Needed: the seat between a robot's cast base and its welded pedestal, 300 a year. Positions are from the pedestal's middle.

- Below: a rim 705 mm square with an opening of 540 mm. It is not machined after welding, so it isn't flat. It has twelve M16 threads, three along each side, 305 mm out and at −220, 0 and 220 mm. A laminated shim ring 50 mm across and 1 mm thick lies at each, peeled in layers of 0.05 mm to the gap there.
- Above: the base, 455 mm square, centred at x = 80. Its connector box and a block in line with it stand on the same seat, and reach x = −288 and x = 316. It needs a flat seat, eight M20 screws at (±200, ±160) and (±160, ±200) from its own centre, and 12 mm dowels at (195, ±195). Parts of it reach over the rim's screws.
- The robot weighs 565 kg and tips the seat with up to 13 kN m.
- The pedestal is lifted by four M16 eye bolts.

Because the rim isn't flat, flatness has to come from this plate, and the peeled shims keep the screws from bending it to the rim. It is never welded: plasma-cut from 31.75 mm S235, it lies loose on the mill. A band 520 mm wide is taken down by 1.5 mm as the base's seat, which leaves 30.25 mm.

That thickness gives the M20 screws a full thread, tapped through. The two dowel holes are reamed through as well. Some of the M16 heads would foul the base, so all twelve counterbores go 16.5 mm below the seat and put a 16 mm head half a millimetre under it. Beneath each head 13.75 mm of plate is left to clamp.

The plate is 832 mm square with its corners clipped by 30 mm. The eye bolts' threads are at (±262, ±330), outside both the milled band and the base, where a hook can reach them.

The model, in FreeCAD:

```python
"""Top plate."""

import FreeCAD as App
import Part
from FreeCAD import Vector

ROBOT_X = 80  # the swivel axis from the pedestal's middle: this centres the footprint
CLEAR = {3: 3.4, 4: 4.5, 5: 5.5, 6: 6.6, 8: 9, 10: 11, 12: 13.5, 16: 17.5, 20: 22}
SPOT = {5: 10, 6: 11, 8: 15, 10: 18, 12: 20, 16: 26, 20: 33}  # counterbores


def evenly(count, first=0):
    return [first + 360 * k / count for k in range(count)]


def corners(on, u, v):
    return [on + Vector(a * u, b * v, 0) for a in (-1, 1) for b in (-1, 1)]


def raised(places, z):
    return [p + Vector(0, 0, z) for p in places]


TOP_W, TOP_T, TOP_CLIP = 832, 31.75, 30
TOP_SEAT, TOP_SEAT_W = TOP_T - 1.5, 520  # a band is milled flat for the base
TOP_SINK = 16.5
TOP_BOLTS = [App.Rotation(Vector(0, 0, 1), turn).multVec(Vector(305, v, 0)) for turn in evenly(4) for v in (-220, 0, 220)]
EYES = corners(Vector(0, 0, TOP_T), 262, 330)
BASE_BOLTS = corners(Vector(0, 0, 0), 200, 160) + corners(Vector(0, 0, 0), 160, 200)
BASE_DOWELS = [Vector(195, y, 0) for y in (-195, 195)]


def drilled(body, places, d, depth):
    """A through hole at each place."""
    return body.cut([Part.makeCylinder(d / 2, depth + 6, p - Vector(0, 0, depth + 2)) for p in places])


def spotted(body, places, d, high):
    """A flat seat at each place, sunk from as far as high above it."""
    return body.cut([Part.makeCylinder(d / 2, high, p) for p in places])


def counterbored(body, places, m, grip, high):
    return drilled(spotted(body, places, SPOT[m], high), places, CLEAR[m], grip)


def tapped(body, places, m, depth):
    """Threads are plain, at the major diameter."""
    return drilled(body, places, m, depth)


def outline(*points):
    """A flat outline from corners (u, v), counter-clockwise."""
    flat = [Vector(u, v, 0) for u, v in points]
    return Part.Face(Part.makePolygon(flat + flat[:1]))


half, flat = TOP_W / 2, TOP_W / 2 - TOP_CLIP
plate = outline((-flat, -half), (flat, -half), (half, -flat), (half, flat), (flat, half), (-flat, half), (-half, flat), (-half, -flat)).extrude(Vector(0, 0, TOP_T))
plate = plate.cut(Part.makeBox(TOP_W + 70, TOP_SEAT_W, 9, Vector(-(TOP_W + 70) / 2, -TOP_SEAT_W / 2, TOP_SEAT)))
plate = tapped(plate, [Vector(ROBOT_X, 0, TOP_SEAT) + p for p in BASE_BOLTS], 20, TOP_SEAT)
plate = drilled(plate, [Vector(ROBOT_X, 0, TOP_SEAT) + p for p in BASE_DOWELS], 12, TOP_SEAT)
plate = tapped(plate, EYES, 16, TOP_T)
plate = counterbored(plate, raised(TOP_BOLTS, TOP_SEAT - TOP_SINK), 16, TOP_SEAT - TOP_SINK, TOP_SINK + 2)

result = plate
Part.show(result)
```
